Each rover wheel hangs in a fork that turns about a vertical axis. You are designing the shaft between fork and steering motor. Heights are from the fork's top face, in mm.

- Fork: four M5 threads, 20 and 21 off the axis in the two directions.
- Bearings: two 6005 (25 × 47 × 12), at 30 to 42 and 62 to 74. Their outer rings are pressed into the housing against shoulders between them, so the inner rings must slide on.
- Housing: its skirt comes down to 15, with a 48 bore. On one side it is cut away up to 29, so that the stop pin can swing 97° each way.
- Stop: a 10 mm cross pin at height 21 must stick out to 31 from the axis.
- Motor: a 12 mm shaft with a 4 mm key enters from above, down to 52. Peak torque 40 N m.

A stalled wheel pushes 500 N sideways, 296 below the fork's face, in any direction. The wheel carries 320 N, and hangs when lifted. Dusty; 12 a year.

Bending decides the metal. At the lower bearing's edge the stalled wheel gives 500 N × 0.326 m = 163 N m. A 25 mm journal with a 12 mm bore and a keyway has about 1,430 mm³, so it sees some 115 MPa, in both directions. That is above the fatigue strength of 6061, so the spindle is turned from 7075-T6.

This bending acts just at the corner between shoulder and journal. A sharp corner would start a crack there, so it has a 0.5 mm fillet, which still clears the bearing's 0.6 mm corner. Even so, the notch raises the stress to about 1.7 × 115 = 195 MPa. 7075-T6 bears that for some 100,000 full reversals, but not for ever: its endurance limit is about 160 MPa.

From below:
- A flange 70 mm across and 7 thick, with four 5.5 mm holes for the fork's screws.
- A neck of 38 mm, which clears the skirt by 5 mm all round and holds the stop pin in a reamed cross hole.
- A 31 mm shoulder that pushes only on the lower bearing's inner ring and carries the wheel load.
- A journal just under 25 mm, on which both inner rings slide.
- A groove at 74 for a circlip, which carries the wheel when the rover is lifted.

The keyway is broached through the full length, since a broach needs a way out.

The part in build123d (millimetres):

```python
"""Steering spindle, about Z. Heights are from the ground: the fork's top face lies at 296."""

import math
from collections import namedtuple
from build123d import *

X = Vector(1, 0, 0)
Z = Vector(0, 0, 1)
CLEAR = {3: 3.4, 4: 4.5, 5: 5.5, 6: 6.6, 8: 9, 10: 10.3}
POINT = 0.3  # a drill's point, in diameters
RING_PLAY = 0.01  # on the radius, H7 or g6: only one ring of each bearing is pressed, and the other slides


def facing(at, z_dir, x_dir=None):
    """The place at a point whose Z points this way."""
    return Plane(origin=at, x_dir=x_dir, z_dir=z_dir).location


def broken(corners):
    """A profile whose corners (r, z, chamfer) are cut off."""
    out = []
    for k, (r, z, *size) in enumerate(corners):
        for other in (corners[k - 1], corners[(k + 1) % len(corners)]) if size else ():
            length = math.hypot(other[0] - r, other[1] - z)
            out.append((r + (other[0] - r) * size[0] / length, z + (other[1] - z) * size[0] / length))
        out += [] if size else [(r, z)]
    return out


def half_section(corners):
    """The sketch of a round piece, from corners (r, z) or (r, z, chamfer)."""
    return Face(Wire.make_polygon([(r, 0, z) for r, z in broken(corners)]))


Drilled = namedtuple("Drilled", "at along d depth tap sink seat ream", defaults=(None, 0, None, 0))


def plain(at, along, size, depth, **more):
    return Drilled(Vector(at), Vector(along), CLEAR[size], depth, **more)


def reamed(at, along, d, depth):
    return Drilled(Vector(at), Vector(along), round(d - 0.2, 1), depth + 1.5, ream=d)


def drill(holes):
    """Cuts these holes into the part that is being built."""
    tools = []
    for h in holes:
        r = (h.ream or h.d) / 2
        wide, deep = h.seat or h.tap or (2 * r, 0)
        mouth = [(h.sink / 2, -0.5), (h.sink / 2, 0), (r, h.sink / 2 - r)] if h.sink else [(wide / 2, -0.5), (wide / 2, deep), (r, deep)] if deep else [(r, -0.5)]
        side = half_section([(0, -0.5), *mouth, (r, h.depth), (0, h.depth + POINT * h.d)])
        tools.append(facing(h.at, h.along) * Solid.revolve(side, 360, Axis.Z))
    add(tools, mode=Mode.SUBTRACT)


def turned(corners, holes=()):
    with BuildPart() as piece:
        revolve(half_section(corners), Axis.Z)
        if holes:
            drill(holes)
    return piece.part


def ring(inner, outer, z0, z1):
    return [(inner / 2, z0), (outer / 2, z0), (outer / 2, z1), (inner / 2, z1)]


FORK_TOP = 296
SPINDLE_FLANGE = 7
LOWER_BEARING = 326
UPPER_BEARING = 358
STOP_D = 10
STOP_Z = 317
FORK_SCREWS = [Vector(20, y, FORK_TOP) for y in (-21, 21)]
SPINDLE_TOP, KEY_WIDE, KEY_TO = UPPER_BEARING + 16, 4, 7.8
SPINDLE = [(6, FORK_TOP), (35, FORK_TOP, 0.5), (35, FORK_TOP + SPINDLE_FLANGE, 0.5), (19, FORK_TOP + SPINDLE_FLANGE), (19, LOWER_BEARING - 2, 0.5), (15.5, LOWER_BEARING - 2), (15.5, LOWER_BEARING), (12.5 - RING_PLAY, LOWER_BEARING), (12.5 - RING_PLAY, SPINDLE_TOP, 0.8), (6, SPINDLE_TOP, 0.5)]
CLIP_GROOVE = (UPPER_BEARING + 12, UPPER_BEARING + 13.3, 23.9)  # for DIN 471 - 25
JOURNAL_FILLET = 0.5  # at the shoulder, where the bending is greatest; the bearing's corner is 0.6
SPINDLE_HOLES = [*(plain((side * p.X, p.Y, FORK_TOP), Z, 5, SPINDLE_FLANGE + 1) for p in FORK_SCREWS for side in (-1, 1)), reamed((19, 0, STOP_Z), -X, STOP_D - 0.04, 13.5)]

with BuildPart() as spindle:
    add(turned(SPINDLE, SPINDLE_HOLES))
    fillet(spindle.edges().sort_by_distance((0, 12.5 - RING_PLAY, LOWER_BEARING))[0], JOURNAL_FILLET)
    revolve(half_section(ring(CLIP_GROOVE[2], 30, *CLIP_GROOVE[:2])), Axis.Z, mode=Mode.SUBTRACT)
    with Locations((KEY_TO / 2, 0, (FORK_TOP + SPINDLE_TOP) / 2)):
        Box(KEY_TO, KEY_WIDE, SPINDLE_TOP - FORK_TOP, mode=Mode.SUBTRACT)

result = spindle.part
```
